- Covers the stationary handle of a one-hand cutter and gives a gloved hand its hold.
- Datum: the moving handle's pivot at (0, 0), y up; sizes in mm.
- Handle inside: a steel channel 10.2 thick, open to the right, from y = -20 to -170. Its two sides, each 2 thick, run on up through the grip's top, where they lie between x = 28.1 and 44. Its fold line is at x = 28.1, with the fold bulging 5.1 to the left; its right edge lies between x = 38 and 44, but reaches x = 50 near y = -23. It has 5 mm cross holes at (36.5, -160) and (35, -129).
- Return spring above it: 10 outside diameter, with its end at (28.1, -11.6). It runs left, and tilts down by up to 18° as the tool opens.
- One leg of another spring, 0.7 wire, reaches 4.5 down into the top at x = 29.2 and must be held there.
- The other grip closes to x = 18 near the bottom and x = 20 at the top.
- Above the grip, the handle lies between two steel plates, the hook in front and the cover behind. They are 10.6 apart, and their lower edges are at y = -16.5.
- Hand force 400 N at y = -120; rain and dust.
- 8,000 a year.

A grip pushed on to a channel could work loose, so PVC is injection moulded over the steel. It fills the fold and passes through the two cross holes, which lock it.

The body is a full oval, mostly 19 to 20 mm thick, leaning 3° from the parting so that it leaves the mould. It is 158 mm long and ends at y = -17, 0.5 mm below the hook and the cover. A guard at the top reaches x = 57.5 and is 26 mm thick, and the lower end flares to x = 49.5; both keep a gloved hand from sliding off. The left side stays at x = 20 or more, clear of the other grip.

The top has two openings. A trough of 5.2 mm radius gives the return spring 0.2 mm of room and falls away at 20°, more than the spring's 18° tilt. It doesn't hold the end coil, whose underside is 0.4 mm above the grip's top. A pocket 4 mm square and 5.5 mm deep holds the other spring's leg. Each face also has a shallow finger hollow.

The model, in CadQuery:

```python
"""Fixed grip. The moving handle's pivot is at x = y = 0; z points to the user, and the grip's middle is at z = -5.3."""

import math
import cadquery as cq

SHEET_T = 2
FORK = 6.2
SIDE_PLAY = 0.2
GAP = FORK + 2 * (SHEET_T + SIDE_PLAY)  # between hook and cover
MID = -GAP / 2
FOLD_TOP = -20  # the folds end inside the grips, below the return spring
RETURN_SEAT = cq.Vector(16.5, -11.6)  # the return spring's far end, on the moving handle; its near end stands on this handle at the same height
FIXED_BACK = 28.1
FIXED_FOLD = (FIXED_BACK, -170), (FIXED_BACK, FOLD_TOP)
FIXED_CHEEK = [(45.5, -170, 6), (40, -142, 20), (41, -129, 10), (38, -116, 30), (39, -33, 10), (52, -23, 2), (44, -19.5, 2), (44, -4, 10),
               (49, 12, 10), (46, 21, 5), (35, 21, 5), (22.3, 8.5, 5.3), (24.5, 3.2, 1.5), (FIXED_BACK, 1, 3), (FIXED_BACK, -3.5, 3), (25.8, -6.5, 0.8), (FIXED_BACK, -7.1, 0.5)]
FIXED_KEYS = [(36.5, -160), (35, -129)]
KEY_D = 5  # holes that key the grips
GRIP_TOP, GRIP_FULLNESS, GRIP_DRAFT = -17, 2.8, 3
FIXED_GRIP = [(-176, 25.5, 37, 4.5), (-174, 22.3, 44, 8), (-170, 20.5, 48.3, 9.5), (-164, 20, 49.5, 10), (-157, 20, 48, 10), (-149, 20, 45.8, 10),
              (-141, 20, 45, 10), (-129, 20, 45.8, 10), (-121, 20.2, 43.3, 9.7), (-110, 20.3, 42, 9.5), (-91, 20.4, 42.8, 9.5), (-75, 20.5, 43.3, 9.5),
              (-55, 20.5, 42.8, 9.5), (-42, 20.5, 42.5, 9.5), (-35, 20.5, 43.3, 9.5), (-29.5, 20.5, 46.8, 10), (-26.7, 20.5, 52, 10.7), (-25, 20.6, 56.3, 12.6),
              (-23, 20.6, 57.5, 13), (-19.7, 20.6, 53.5, 12), (-18, 20.7, 49.5, 9.5), (-16.5, 21, 46.5, 7.5)]
FIXED_HOLLOW = ((34.5, -141), (37, -159))
LEG_POCKET, LEG_POCKET_SIZE, LEG_POCKET_DEPTH, LEG_POCKET_DRAFT = (30.5, GRIP_TOP + 0.5), 4, 6, 3  # holds the holding spring's leg
TROUGH_PLAY, TROUGH_FALL = 0.2, 20  # room round the return spring, and the trough's slope, which clears the spring's tilt
HOLLOW_R, HOLLOW_Z = 7, 8.5
FIXED_SPOT = (31.5, -39)
SPOT_D = 4.5
SPOT_Z = 9


def rounded(line, corners):
    """Straight lines through the corners, each rounded to its radius, from the first corner to the last."""
    line = line.moveTo(*corners[0][:2])
    for before, corner, after in zip(corners, corners[1:], corners[2:]):
        at, radius = cq.Vector(*corner[:2]), corner[2]
        back = (cq.Vector(*before[:2]) - at).normalized()
        on = (cq.Vector(*after[:2]) - at).normalized()
        half = back.getAngle(on) / 2
        reach = radius / math.tan(half)
        start, end = at + back * reach, at + on * reach
        middle = at + (back + on).normalized() * (radius / math.sin(half) - radius)
        line = line.lineTo(start.x, start.y).threePointArc((middle.x, middle.y), (end.x, end.y))
    return line.lineTo(*corners[-1][:2]).close()


def make_fixed_handle():
    """Two cheeks and the half-round fold that joins them, on their left."""
    cheeks = (
        rounded(cq.Workplane("XY", origin=(0, 0, MID + FORK / 2)), [FIXED_FOLD[0], *FIXED_CHEEK, FIXED_FOLD[1]])
        .pushPoints(FIXED_KEYS)
        .circle(KEY_D / 2)
        .extrude(SHEET_T)
        .mirror("XY", (0, 0, MID), union=True)
    )
    inner, outer = FORK / 2, FORK / 2 + SHEET_T
    fold = (
        cq.Workplane("XZ", origin=(*FIXED_FOLD[0], MID))
        .moveTo(0, outer)
        .threePointArc((-outer, 0), (0, -outer))
        .lineTo(0, -inner)
        .threePointArc((-inner, 0), (0, inner))
        .close()
        .extrude(FIXED_FOLD[0][1] - FIXED_FOLD[1][1])
    )
    return cheeks.union(fold)


def even(rows, count=80):
    """Rows at even steps, on curves that pass through the given ones and never overshoot them."""
    steps = [math.hypot(b[0] - a[0], max(abs(v - u) for u, v in zip(a[1:], b[1:]))) for a, b in zip(rows, rows[1:])]
    rates = [[(v - u) / h for u, v in zip(a, b)] for a, b, h in zip(rows, rows[1:], steps)]
    slopes = [rates[0], *([2 * p * q / (p + q) if p * q > 0 else 0 for p, q in zip(a, b)] for a, b in zip(rates, rates[1:])), rates[-1]]
    for i in range(count):
        s, k = i * sum(steps) / (count - 1), 0
        while k < len(steps) - 1 and s > steps[k]:
            s, k = s - steps[k], k + 1
        t, h = s / steps[k], steps[k]
        yield [(1 + 2 * t) * (1 - t) ** 2 * a + t * (1 - t) ** 2 * h * p + t * t * (3 - 2 * t) * b + t * t * (t - 1) * h * q
               for a, b, p, q in zip(rows[k], rows[k + 1], slopes[k], slopes[k + 1])]


def grip_section(y, left, right, half):
    """The front half of a full oval, which leans in from the mould's parting."""
    lean, points = math.tan(math.radians(GRIP_DRAFT)), []
    for k in range(13):
        way_x, way_y = math.cos(math.radians(15 * k)), math.sin(math.radians(15 * k))
        size = (abs(way_x) ** GRIP_FULLNESS + abs(way_y) ** GRIP_FULLNESS) ** (1 / GRIP_FULLNESS)
        way_x, way_y = way_x / size, way_y / size
        points.append(cq.Vector((left + right) / 2 + way_x * ((right - left) / 2 - lean * half * way_y), y, MID + half * way_y))
    ends = [cq.Vector(-lean, 0, side) * (half * math.radians(15)) for side in (1, -1)]
    return cq.Wire.assembleEdges([
        cq.Edge.makeSpline(points, tangents=ends, parameters=list(range(13)), scale=False),
        cq.Edge.makeLine(points[-1], points[0]),
    ])


def finger_hollow(start, end):
    """A round-ended bar that sinks the finger hollow into the front face."""
    start, end = cq.Vector(*start), cq.Vector(*end)
    reach, slant = (end - start).Length / 2, HOLLOW_R * math.sqrt(0.5)
    axis = cq.Plane((start + end) * 0.5 + cq.Vector(0, 0, MID + HOLLOW_Z + HOLLOW_R), xDir=end - start, normal=(0, 0, 1))
    return (
        cq.Workplane(axis)
        .moveTo(-reach - HOLLOW_R, 0)
        .threePointArc((-reach - slant, -slant), (-reach, -HOLLOW_R))
        .lineTo(reach, -HOLLOW_R)
        .threePointArc((reach + slant, -slant), (reach + HOLLOW_R, 0))
        .close()
        .revolve(360, (0, 0, 0), (1, 0, 0))
    )


def grip_body(rows, hollow, spot):
    """A grip's outside: guard, shaft and flared end, with a finger hollow on each face and a sunk spot in front."""
    bottom, room = rows[0][0] + 1, 20
    lean = room * math.tan(math.radians(GRIP_DRAFT))
    drafted_ends = (
        cq.Workplane("YZ", origin=(0, 0, MID))
        .polyline([(bottom - lean, -room), (GRIP_TOP + lean, -room), (GRIP_TOP - lean, room), (bottom + lean, room)])
        .close()
        .extrude(100)
    )
    sunk_spot = cq.Workplane("XY", origin=(*spot, MID + SPOT_Z)).circle(SPOT_D / 2).extrude(3, taper=-10)
    return (
        cq.Workplane(obj=cq.Solid.makeLoft([grip_section(*row) for row in even(rows)]))
        .intersect(drafted_ends)
        .cut(finger_hollow(*hollow))
        .mirror("XY", (0, 0, MID), union=True)
        .cut(sunk_spot)
    )


def leg_pocket():
    return (
        cq.Workplane("XZ", origin=(*LEG_POCKET, MID))
        .placeSketch(cq.Sketch().rect(LEG_POCKET_SIZE, LEG_POCKET_SIZE).vertices().fillet(0.5))
        .extrude(LEG_POCKET_DEPTH, taper=LEG_POCKET_DRAFT)
    )


def trough(seat_x, side):
    """Room for the return spring in a grip's top, from the spring's seat to the right (side 1) or left."""
    angle = math.radians(side * (90 - TROUGH_FALL) - 90)
    seat = cq.Plane((seat_x, RETURN_SEAT.y, MID), xDir=(0, 0, 1), normal=(math.cos(angle), math.sin(angle), 0))
    return cq.Workplane(seat).circle(RETURN_D / 2 + TROUGH_PLAY).extrude(RETURN_L)


def overmoulded(body, *inside):
    """The plastic wraps the handle and fills its fold."""
    for room in inside:
        body = body.cut(room)
    return body


RETURN_D = 10
RETURN_L = FIXED_BACK - RETURN_SEAT.x

result = overmoulded(grip_body(FIXED_GRIP, FIXED_HOLLOW, FIXED_SPOT), make_fixed_handle(), leg_pocket(), trough(FIXED_BACK, -1))
```
